A robot shows its mood with eyebrows, each on a micro servo of its own behind the face. This is the one on the viewer's right. z is measured forward from the servo's face.

1. The servo has a 21-tooth spline, 4.8 mm across and 3.5 mm high. An M2 x 6 cap screw, with a 3.8 mm head, goes into its middle. Peak torque is 0.25 N·m.
2. The shaft comes out through an 8 mm hole in the face.
3. The brow turns ±40°. Behind it, the eye's ring stands out to z = 22, the face to z = 24, and the edge of the head's cap to z = 28.4.
4. The middle of the head is 51 mm from the servo's axis, and the other brow starts beyond it.
5. It must read as a dark brow from 2 m away.
6. Two a year.

It needs reach more than strength, so it is printed in black PETG, as a bar on a hollow stem.

The bar is 62 x 10 mm with round ends, big enough to see from 2 m. It lies mostly on the nose's side of the axis, reaching 44 mm that way and 18 mm outward. That leaves 7 mm to the middle of the head, so the two brows don't meet. Its middle is 5.5 mm above the axis.

The cap's edge sets the depth: the bar's rear face is at z = 30, 1.6 mm in front of it, and the bar is 4 mm thick.

The stem is 7.4 mm across, which leaves 0.3 mm all round in the face's hole and a wall of 1.3 mm over the spline. The spline's socket is broached up to z = 3.5, since printing can't form such fine teeth. A 4.2 mm bore from the front lets the M2 screw and its key down to a seat at z = 5.

CAD program (CadQuery, mm):

```python
"""Right eyebrow."""

import math
import cadquery as cq

BROW = (62, 10)
BROW_Y = -80
BROW_SERVO_Y = -50
MICRO_SPLINE, MICRO_HUB = (4.8, 21), 5  # a micro servo's spline, and the height at which its M2 screw bears


def sin(angle):
    return math.sin(math.radians(angle))


def cos(angle):
    return math.cos(math.radians(angle))


def boss(d, z0, z1):
    """A cylinder from z0 to z1 along z."""
    return cq.Workplane("XY", origin=(0, 0, z0)).circle(d / 2).extrude(z1 - z0)


def spline_outline(d, teeth):
    """A servo's serrated output: 25 teeth on 5.9 for a standard one, 21 on 4.8 for a micro one."""
    return [((d / 2 - 0.25 * (k % 2)) * cos(180 * k / teeth), (d / 2 - 0.25 * (k % 2)) * sin(180 * k / teeth)) for k in range(2 * teeth)]


def micro_socket():
    """The broached hole for a micro servo's spline, and the hole for its M2 screw."""
    socket = cq.Workplane("XY").polyline(spline_outline(*MICRO_SPLINE)).close().extrude(3.5)
    return socket.union(boss(2.3, 3.5, MICRO_HUB))


def make_right_eyebrow():
    """z = 0 is its servo's face, +x points to the nose, and +y points down."""
    reach = BROW_SERVO_Y - BROW_Y
    brow = cq.Workplane("XY", origin=(0, 0, reach)).center(13, -5.5).slot2D(*BROW).extrude(4)
    return (
        boss(7.4, 0.5, reach + 3)
        .union(brow)
        .cut(micro_socket())
        .cut(boss(4.2, MICRO_HUB, reach + 4))
    )


result = make_right_eyebrow()
```
